An air cylinder's piston strikes a flat metal stop at each end of its stroke. This ring softens the blow; the same part serves both ends. Heights are from the piston's face.

- A metal hub on the piston holds the ring, without glue: 6.9 mm across at the face, 7.6 mm at its top, 0.6 mm up. A 0.2 mm radius fills the corner at its foot, which leaves the hub 7.2 mm across at its narrowest.
- At the end of the stroke the stop lies 1.0 mm from the face. There the ring should just touch.
- One stop is a flat 10.4 mm across with a 6.6 mm hole. The bore round the ring is 12 mm.
- Each blow brings 0.051 J. The hub must not reach the stop.
- To start the return, air from the rim must get to the middle.
- 5 to 50 °C, greased, millions of blows.
- 8,000 a year.

Repeated blows in a thin space call for a tough elastomer, so I use urethane (TPU) of 95 Shore A. The ring is 1 mm thick and 10.4 mm across, which leaves room to bulge in the 12 mm bore. Its 40 mm³ take 0.051 J, or 1.3 J/cm³. That is near what I would ask of it, so life needs a test. It can squeeze 0.4 mm before the hub touches.

The hole follows the hub's taper but is 0.3 mm smaller, so the ring grips once it is stretched on. A sharp back edge would run into the radius at the hub's foot. That could hold the ring up to 0.2 mm off the face, and it would then touch the stop too early. The edge is therefore rounded to 0.25 mm, which clears the hub's 0.2 mm and lets the ring lie flat. Four vents across the striking face, 1 mm wide and 0.3 mm deep, let air in behind the contact.

At 8,000 a year it is injection moulded. The hole is narrowest 0.25 mm from the back, and the outside is widest at the back, with 5 degrees of draft. The ring therefore draws off one mould half, against a plate that is flat but for a boss 0.25 mm high. The boss rounds the back edge and meets the core where the hole is narrowest, so the grip on the hub costs no undercut.

The model, in FreeCAD:

```python
"""Bumper. Drawn free; its bore has the taper of the piston's dovetail. Origin: the face that lies on the piston."""

import math
import FreeCAD as App
import Part
from FreeCAD import Vector

BUMPER_D, BUMPER_T, BUMPER_DRAFT = 10.4, 1, 5
BUMPER_STRETCH = 0.3  # on the diameter, once it sits on its hub
BUMPER_EDGE_R = 0.25  # the bore's back edge clears the 0.2 radius at the hub's foot
BUMPER_VENTS, BUMPER_VENT_W, BUMPER_VENT_H = 4, 1, 0.3  # air gets behind the whole piston through them at each stop
HUB_D = 7.6
HUB_NECK_D = 6.9
HUB_H = 0.6

inner, flare = (HUB_NECK_D - BUMPER_STRETCH) / 2, (HUB_D - HUB_NECK_D) / 2 * BUMPER_T / HUB_H
draft = math.tan(math.radians(BUMPER_DRAFT))

bumper = Part.makeCone(BUMPER_D / 2, BUMPER_D / 2 - BUMPER_T * draft, BUMPER_T)
bumper = bumper.cut(Part.makeCone(inner, inner + flare, BUMPER_T))
back_edge = [e for e in bumper.Edges if isinstance(e.Curve, Part.Circle) and abs(e.Curve.Radius - inner) < 1e-4]
bumper = bumper.makeFillet(BUMPER_EDGE_R, back_edge)


def vent_outline(z, inset):
    x0, x1 = BUMPER_D / 4 + inset, BUMPER_D * 3 / 4 - inset
    y = BUMPER_VENT_W / 2 - inset
    return Part.makePolygon([Vector(x0, -y, z), Vector(x1, -y, z), Vector(x1, y, z), Vector(x0, y, z), Vector(x0, -y, z)])


# vents across the striking face
vent = Part.makeLoft(
    [vent_outline(BUMPER_T - BUMPER_VENT_H, BUMPER_VENT_H * draft), vent_outline(BUMPER_T, 0)], True, True
)
for i in range(BUMPER_VENTS):
    angle = (180 + 360 * i) / BUMPER_VENTS
    bumper = bumper.cut(vent.rotated(Vector(0, 0, 0), Vector(0, 0, 1), angle))

result = bumper
Part.show(result)
```
